- Carries a latch handle, one end of a push bar and a gas spring under a roof window's lid.
- Datum: handle axis at the bracket's top face; x outboard, z up.
- Lid pads, 26 mm wide, touch at z 0; 3.5 mm screws at x 40, y -108, -68, -34, 6.
- Handle: bore 12.3 mm, top z -8.3, kept by a washer at z -30 and a 4.2 mm screw. Turns 90 degrees from latched, clockwise from above; stop dog 5.5 mm wide, at x 6.5 to 10.3 when latched. A sprung tooth opposite it, 7 x 2.3 mm, at radius 10.9 to 13.2, locks both ends. Pull 185 N.
- Bar: 12 mm tube, 6 mm pin, x 17, y -60, z -17. Stowed along -y; must stop after swinging 128 degrees down. Stop moment up to 23 Nm.
- Bar clip: 2.9 mm screw, x 4.5, y -107, z -8.9.
- Gas spring: eye 6 mm thick, 6 mm pin, x 47, y -12, z -16; 90 N.
- Room: x up to 60; beyond x 35 above z -27.
- 20,000 a year.

Five interfaces in one small space make this an injection moulding, in PA6-GF30 for the stop moment and the pivots. Side cores form the pin holes.

The base is a 3 mm plate with a rim 8 mm deep, long enough to reach all four pad screws. A 12 mm spindle, cored from above, carries the handle. Round it stands a ring with two notches a quarter turn apart for the tooth, and two ribs that stop the dog.

The bar's end sits between two cheeks. They run on into a saddle 8 mm thick, one U with them, which catches the tube at 128 degrees. The stop moment of up to 23 Nm lands here, so this is the thickest place. At 6 mm I estimate up to 140 MPa in it, about 27% more than the 110 MPa or so that this nylon stands when damp. Bending stress falls with the square of the thickness, so 8 mm gives 140 x (6/8)² = about 79 MPa. The extra 2 mm lie toward the handle, where there is room. The saddle is still the weak spot and the first thing to test. So thick a wall can also hide voids, so the first mouldings are to be cut open there.

Two 3 mm cheeks, 7 mm apart, take the gas spring's eye and end above z -27. A small boss on a rib seats the bar clip.

The part in CadQuery (millimetres):

```python
"""Bracket right. Carries the handle, one end of the bar and one gas spring."""

import cadquery as cq

WALL = 2.5
DRAFT = 0.6
PIN_HOLE = 6.3
PILOT = {2.2: 1.7, 2.9: 2.3, 3.5: 2.8, 4.2: 3.3}  # for ISO 7049 tapping screws
CLEAR = {2.9: 3.2, 3.5: 4, 4.2: 4.6}
CHEEK = 3
PANE = 2
LAND = 126
PAD_X = 325
PAD_YS = (6, 80)
PAD_H = 9
PAD_SCREWS = 40
HANDLE_X, HANDLE_Y, BRACKET_TOP = 285, 94, LAND - PANE - PAD_H
PLATE, BRACKET_RIM, SCREW_SEAT = 3, 8, 2.3
RAIL_IN, RAIL_OUT, RAIL_END, HOUSING_IN, HOUSING_L = 25, 55.5, -137, -6, 55
RING_R, RING_IN, SPINDLE_D, SPINDLE_L, SPINDLE_CORE = 15, 11, 12, 30, 12
PLAY, TURN = 0.2, 90
STOP_W = 5.5
BUTTON_BACK = 10.9
TOOTH_W = 7
TOOTH_T = 2.3
BAR_D = 12
BAR_SWING = 128
BAR_X, BAR_Y, BAR_Z = 302, 34, 98
BAR_CHEEK = BAR_X + BAR_D / 2 + 0.5 + CHEEK - HANDLE_X
END_WALL, SADDLE_T, SADDLE_H = 4, 8, 30
CLIP_T = 1.6
CLIP_Y = -13
CLIP_TAB = 12.5
CLIP_R = BAR_D / 2  # inside radius of the bar clip
CLIP_TOP = CLIP_R + CLIP_T + 0.5
STRUT_X = 332
STRUT_HEAD = (82, 99)
EYE_T = 6
FORK_GAP, FORK_R = EYE_T + 1, 8


def row(count, pitch):
    return [(k - (count - 1) / 2) * pitch for k in range(count)]


def post(d, z0, z1, x=0, y=0, draft=DRAFT):
    """A round boss or hole, d across at z0, drafted toward z1."""
    return cq.Workplane("XY", origin=(x, y, z0)).circle(d / 2).extrude(z1 - z0, taper=draft)


def block(length, width, z0, z1, x=0, y=0, r=0, draft=DRAFT):
    """A rib, pad or pocket, of these sizes at z0, drafted toward z1."""
    sketch = cq.Sketch().rect(length, width)
    if r:
        sketch = sketch.vertices().fillet(r).reset()
    return cq.Workplane("XY", origin=(x, y, z0)).placeSketch(sketch).extrude(z1 - z0, taper=draft)


def rod(d, x0, x1, y=0, z=0):
    """A cylinder along x."""
    return cq.Workplane("YZ", origin=(x0, y, z)).circle(d / 2).extrude(x1 - x0)


def cheek(x, y, root, axis, thick=CHEEK, r=FORK_R):
    """An ear that stands from the height root and is rounded about a pin along x."""
    way = 1 if axis > root else -1
    profile = (
        cq.Workplane("YZ", origin=(x, 0, 0))
        .moveTo(y - r, axis)
        .lineTo(y - r - 0.8, root)
        .lineTo(y + r + 0.8, root)
        .lineTo(y + r, axis)
        .threePointArc((y, axis + way * r), (y - r, axis))
        .close()
        .extrude(thick, both=True)
    )
    return block(thick + 0.2, 2 * r + 2, root, axis + way * (r + 1), x, y).intersect(profile)


BAR_AXIS = (BAR_Y - HANDLE_Y, BAR_Z - BRACKET_TOP)
STRUT_AXIS = (STRUT_HEAD[0] - HANDLE_Y, STRUT_HEAD[1] - BRACKET_TOP)
BRACKET_SCREWS = [(PAD_X - HANDLE_X, y + dy - HANDLE_Y) for y in PAD_YS for dy in row(2, PAD_SCREWS)]
CLIP_SCREW = (BAR_X - CLIP_TAB - HANDLE_X, CLIP_Y - HANDLE_Y)
CLIP_SEAT = BAR_AXIS[1] + CLIP_TOP
HOUSING_END = BAR_AXIS[0] + 19


def outline(z, r=4):
    """The bracket's outline at the height z, with its corners rounded."""
    return (
        cq.Workplane("XY", origin=(0, 0, z))
        .moveTo(0, RING_R)
        .threePointArc((-RING_R, 0), (0, -RING_R))
        .lineTo(RAIL_IN - r, -RING_R)  # straight from the ring to the rail
        .tangentArcPoint((RAIL_IN, -RING_R - r), relative=False)
        .lineTo(RAIL_IN, HOUSING_END + r)
        .tangentArcPoint((RAIL_IN - r, HOUSING_END), relative=False)
        .lineTo(HOUSING_IN + r, HOUSING_END)
        .tangentArcPoint((HOUSING_IN, HOUSING_END - r), relative=False)
        .lineTo(HOUSING_IN, RAIL_END + r)
        .tangentArcPoint((HOUSING_IN + r, RAIL_END), relative=False)
        .lineTo(RAIL_OUT - r, RAIL_END)
        .tangentArcPoint((RAIL_OUT, RAIL_END + r), relative=False)
        .lineTo(RAIL_OUT, RING_R - r)
        .tangentArcPoint((RAIL_OUT - r, RING_R), relative=False)
        .close()
    )


under, cheeks = -PLATE, BAR_AXIS[1] - FORK_R
bar_x, cheek_r = BAR_X - HANDLE_X, FORK_R + 3
swung = (
    post(BAR_D + 0.2, 0, HOUSING_L, draft=0)
    .rotate((0, 0, 0), (1, 0, 0), BAR_SWING + 90)
    .translate((bar_x, *BAR_AXIS))
)
fork_l, end = HOUSING_END - BAR_AXIS[0] + cheek_r, HOUSING_END - 0.05
# the bar's two cheeks run on into a saddle, which stops its swing
fork = (
    block(BAR_D + 2 * CHEEK + 1.2, fork_l, under, -SADDLE_H, bar_x, end - fork_l / 2)
    .edges("<Z")
    .edges("<Y")
    .fillet(cheek_r)
    .cut(block(BAR_D + 0.8, fork_l, under, -SADDLE_H, bar_x, end - SADDLE_T - fork_l / 2, r=1.5, draft=-DRAFT))
    .cut(swung)
)

part = outline(0).extrude(-BRACKET_RIM, taper=DRAFT)
part = part.cut(outline(-BRACKET_RIM).offset2D(-WALL).extrude(BRACKET_RIM - PLATE, taper=DRAFT))

# Lock ring with a notch for the tooth at each end of the turn, spindle, and two stop ribs
part = part.union(post(2 * RING_R - 1, under, -BRACKET_RIM).cut(post(2 * RING_IN + 0.1, -BRACKET_RIM, under)))
notch = block(2 * TOOTH_T, TOOTH_W + 4 * PLAY, -BRACKET_RIM, under, -BUTTON_BACK, draft=0)
part = part.cut(notch).cut(notch.rotate((0, 0, 0), (0, 0, 1), -TURN))
beside = (STOP_W + WALL) / 2 + 0.02
part = (
    part.union(post(SPINDLE_D, under, -SPINDLE_L))
    .union(block(RING_IN, WALL, under, -BRACKET_RIM, RING_IN - 4, beside))
    .union(block(WALL, RING_IN, under, -BRACKET_RIM, -beside, 4 - RING_IN))
    .cut(post(7, 0, -SPINDLE_CORE))
    .cut(post(PILOT[4.2], -SPINDLE_L, -SPINDLE_CORE, draft=0.5))
)

# Housing of the bar's pivot, and the gas spring's fork
part = (
    part.union(block(CHEEK - 0.1, HOUSING_L, under, cheeks - 3, HOUSING_IN + CHEEK / 2, HOUSING_END - HOUSING_L / 2 - 2))
    .union(fork)
    .union(block(BAR_D + CHEEK, END_WALL, under, cheeks - 1, HOUSING_IN + 1 + (BAR_D + CHEEK) / 2, end - END_WALL / 2))
)
for dx in row(2, FORK_GAP + CHEEK):
    part = part.union(cheek(STRUT_X - HANDLE_X + dx, STRUT_AXIS[0], under, STRUT_AXIS[1]))
part = part.cut(rod(PIN_HOLE, HOUSING_IN - 1, BAR_CHEEK + 1, *BAR_AXIS))
part = part.cut(rod(PIN_HOLE, RAIL_IN + 5, RAIL_OUT + 1, *STRUT_AXIS))

# Seat of the bar clip
part = (
    part.union(post(7, under, CLIP_SEAT, *CLIP_SCREW))
    .union(block(26, WALL, under, CLIP_SEAT, HOUSING_IN + 14, CLIP_SCREW[1]))
    .cut(post(PILOT[2.9], CLIP_SEAT, 0, *CLIP_SCREW, draft=0))
)
for at in BRACKET_SCREWS:
    part = part.cut(post(CLEAR[3.5], 0, under, *at, draft=0)).cut(post(7.4, under, -SCREW_SEAT, *at))

result = part
```
